Needed: 500 a year of the part that closes the front of a gripper's housing and holds the spindle's front bearing in it. Distances are in mm ahead of the housing's front face, or from the spindle's axis.

- The bearing's outer ring has a flange, 35 x 1.5, resting on the housing face. It must not move either way under 416 N forward: 336 N from homing and 80 N from a spring.
- The spindle turns inside: 23 diameter from 1.5 to 4 ahead, then 33 diameter. Keep dust out without rubbing.
- The turning head, 49.5 across, starts 6 ahead.
- The housing is 50 square with 4.5 corners. It has M3 threads on 40 square, and open 3.4 holes on 31 square to be covered.
- Below is a belt case, 52 wide, front flush with the housing. Its opening starts 33.5 below the axis; its own 2 thick cover starts at 34.7.

Holding the bearing is the first job. The recess is 0.04 mm shallower than the flange is thick, so the plate nips it before it touches the housing. One depth for all plates wouldn't do: the normal width tolerance lets a 1.5 mm flange be 0.12 mm thinner, and at 1.38 mm it would sit 0.08 mm loose in a recess made for a full one. So each bearing's flange is measured before its plate is milled, and goes into the program as FLANGE_MEASURED. A full flange, as set below, gets a recess of 1.46 mm, and the thinnest gets 1.34 mm. Plate and bearing then stay together as a pair, and a spare bearing comes with its own plate. The lip behind the recess opens to 28 mm and presses only on the outer ring. Four M3 screws share the 416 N, 104 N each.

At 5.5 mm thick the plate clears the turning head by 0.5 mm. The 3 mm high screw heads are sunk 3.2 mm, below the face. Round the spindle's 33 mm flange the plate opens to 33.6 mm, a 0.3 mm gap that shields the bearing without friction.

Below the housing the plate thins to a 2 mm apron, level with the case's cover, and reaches 34.5 mm below the axis. That closes the top of the opening and leaves 0.2 mm to the cover.

It is milled from 6061, rear face first, because the nip depends on that face and its recess.

The part in CadQuery (millimetres):

```python
"""Front plate. The origin is on the spindle's axis, in the housing's front face. Z points back into the housing, so ahead is -Z; Y is up."""

import cadquery as cq

TURN_HEIGHT = 29
CENTRES = 54
CLEAR = {1.6: 1.8, 2.5: 2.7, 3: 3.4}
EDGE = 0.3
HOUSING_W = 50
HOUSING_CORNER = 4.5
BEARING_FLANGE_D, BEARING_FLANGE_T, FLANGE_NIP = 35, 1.5, 0.04  # the front one is an F6804, nipped by the front plate
FLANGE_MEASURED = BEARING_FLANGE_T  # put in the measured thickness, 1.38 to 1.5, of the bearing paired with this plate
REAR_BORE = 28
PLATE_SCREW_PITCH = 40
CASE_W = 52
CASE_H = 2 * TURN_HEIGHT
CASE_CORNER = 4
COVER_T = 2
COVER_TOP = 19.5
PLATE_T, PLATE_FILLET, PLATE_LIP_Z = 5.5, 2, -3.6
M3_HEAD_BORE, PLATE_SEAT_Z = 6, -2.3
PLATE_RECESS_D, PLATE_RECESS_Z = BEARING_FLANGE_D + 0.15, FLANGE_NIP - FLANGE_MEASURED
SPINDLE_FLANGE_D = 33
RUN_GAP = 0.3
SLOT_R = 1.6


def turned(*points):
    """A solid of revolution about Z, from (diameter, z) corners."""
    return (
        cq.Workplane("XZ")
        .polyline([(d / 2, z) for d, z in points])
        .close()
        .revolve(360, (0, 0, 0), (0, 1, 0))
    )


def plate_outline():
    """The housing's octagon, drawn in at the waist and out again over the top of the case."""
    half, shoulder = HOUSING_W / 2, -HOUSING_W / 2 - CASE_CORNER
    waist = (half - HOUSING_CORNER + CASE_W / 2 - CASE_CORNER) / 2
    right = [(CASE_W / 2, COVER_TOP - CENTRES), (CASE_W / 2, shoulder), (waist, shoulder + CASE_W / 2 - waist),
             (half, HOUSING_CORNER - half), (half, half - HOUSING_CORNER), (half - HOUSING_CORNER, half)]
    return (
        cq.Workplane("XY")
        .polyline(right + [(-x, y) for x, y in reversed(right)])
        .close()
        .extrude(-PLATE_T)
        .edges("|Z")
        .filter(lambda e: abs(abs(e.Center().x) - waist) < 0.01)
        .fillet(SLOT_R)
    )


seat, gap = PLATE_RECESS_D, SPINDLE_FLANGE_D + 2 * RUN_GAP
housing_foot = cq.selectors.BoxSelector(
    (-HOUSING_W / 2 - 1, -HOUSING_W / 2 - 1, -COVER_T - 0.1),
    (HOUSING_W / 2 + 1, HOUSING_W / 2 + 1, -COVER_T + 0.1),
)

part = (
    cq.Workplane("XY")
    .rect(HOUSING_W, HOUSING_W)
    .extrude(-PLATE_T)
    .edges("|Z")
    .chamfer(HOUSING_CORNER)
    .union(cq.Workplane("XY").rect(2 * CASE_W, 2 * CASE_H).extrude(-COVER_T))
    .edges(housing_foot)
    .fillet(PLATE_FILLET)
    .intersect(plate_outline())
    .faces("<Z or >Z")
    .edges()
    .chamfer(EDGE)
)

# The plate clamps the front bearing's flange to the housing; a narrow gap round the spindle shields it
part = part.cut(
    turned((0, 0), (seat + 2 * EDGE, 0), (seat, -EDGE), (seat, PLATE_RECESS_Z), (REAR_BORE, PLATE_RECESS_Z),
           (REAR_BORE, PLATE_LIP_Z), (gap, PLATE_LIP_Z), (gap, -PLATE_T), (0, -PLATE_T))
)

result = (
    part.faces("<Z")
    .workplane(origin=(0, 0, -PLATE_T))
    .rarray(PLATE_SCREW_PITCH, PLATE_SCREW_PITCH, 2, 2)
    .cboreHole(CLEAR[3], M3_HEAD_BORE, PLATE_T + PLATE_SEAT_Z)
)
```
